A removable lid is wanted for the opening in a mandolin's head through which the neck is adjusted. Measure from the middle of the string nut's rear edge, Y along the head.

- The opening in the head's flat face is 16.6 mm wide from Y = 8.5 to 21 and 8 mm wide on to Y = 44.5.
- The face has 1.4 mm pilot holes on the centre line at Y = 4.7 and Y = 48, for 2 × 6 mm countersunk wood screws with 4 mm heads.
- The nearest tuner bushings are 11 mm across, at X = ±17, Y = 55.
- The strings pass 3.5 mm above the face.
- It is taken off a few times in the instrument's life and carries no load. It is in full view on a dark head, indoors.
- 2,000 a year.

The lid has to hide a stepped opening, so its outline tapers with it: 21 mm wide beside the string nut, narrowing in two shallow curves to a round tip of 4.5 mm radius at Y = 52.5. The curves bulge outward by 2 mm. That keeps about 1.5 mm of overlap at the corner where the opening is still 16.6 mm wide; with straight edges that corner would show.

It is 1.5 mm thick, which leaves 2 mm of air under the strings. Rosewood matches a dark head and is routed from thin flat stock, then varnished satin.

The screw holes are 2.2 mm with 90° countersinks of 4 mm, so the heads lie flush. About 0.6 mm of straight hole remains under each head, enough for a part without load. The lid starts 0.5 mm from the string nut, so it doesn't bind there. Under the strings it can rise only 2 mm, but they can stay at pitch: the 4 mm screw heads come out between the two middle strings, which leave about 4.8 mm at the nearer screw, and the 1.5 mm lid then swings out sideways through the 3.5 mm gap, wide end first.

CAD program (OpenSCAD, mm):

```openscad
// Rod cover.

$fn = 96;

COVER_T = 1.5;
COVER_W = 21;
COVER_TIP_R = 4.5;
COVER_SCREWS = [4.7, 48];
CLEAR_D = 2.2;
SINK_D = 4;

BASE_Y = 0.5;
SIDE_SAG = 2;     // outward bulge of the long sides
TIP_ANGLE = 20;   // where the sides meet the tip arc
eps = 0.01;

tip_x = COVER_TIP_R * cos(TIP_ANGLE);
tip_y = COVER_SCREWS[1] + COVER_TIP_R * sin(TIP_ANGLE);

// Arc from a to b, bulging to the right of the direction of travel
function sagitta_arc(a, b, sag, n = 32) =
    let (
        d = b - a,
        chord = norm(d),
        r = (chord * chord / 4 + sag * sag) / (2 * sag),
        c = (a + b) / 2 + (r - sag) / chord * [-d[1], d[0]],
        a0 = atan2(a[1] - c[1], a[0] - c[0]),
        a1 = atan2(b[1] - c[1], b[0] - c[0])
    )
    [for (i = [0 : n]) let (t = a0 + (a1 - a0) * i / n) c + r * [cos(t), sin(t)]];

module outline() {
    side = sagitta_arc([COVER_W / 2, BASE_Y], [tip_x, tip_y], SIDE_SAG);
    steps = 48;
    tip = [
        for (i = [1 : steps - 1])
            let (t = TIP_ANGLE + (180 - 2 * TIP_ANGLE) * i / steps)
            [COVER_TIP_R * cos(t), COVER_SCREWS[1] + COVER_TIP_R * sin(t)]
    ];
    other_side = [for (i = [len(side) - 1 : -1 : 0]) [-side[i][0], side[i][1]]];
    polygon(concat(side, tip, other_side));
}

// Through hole with a 90 degree countersink in the top face
module csk_hole() {
    translate([0, 0, -eps])
        cylinder(d = CLEAR_D, h = COVER_T + 2 * eps);
    translate([0, 0, COVER_T - SINK_D / 2])
        cylinder(r1 = 0, r2 = SINK_D / 2 + eps, h = SINK_D / 2 + eps);
}

module cover() {
    difference() {
        linear_extrude(COVER_T) outline();
        for (y = COVER_SCREWS)
            translate([0, y, 0]) csk_hole();
    }
}

cover();
```
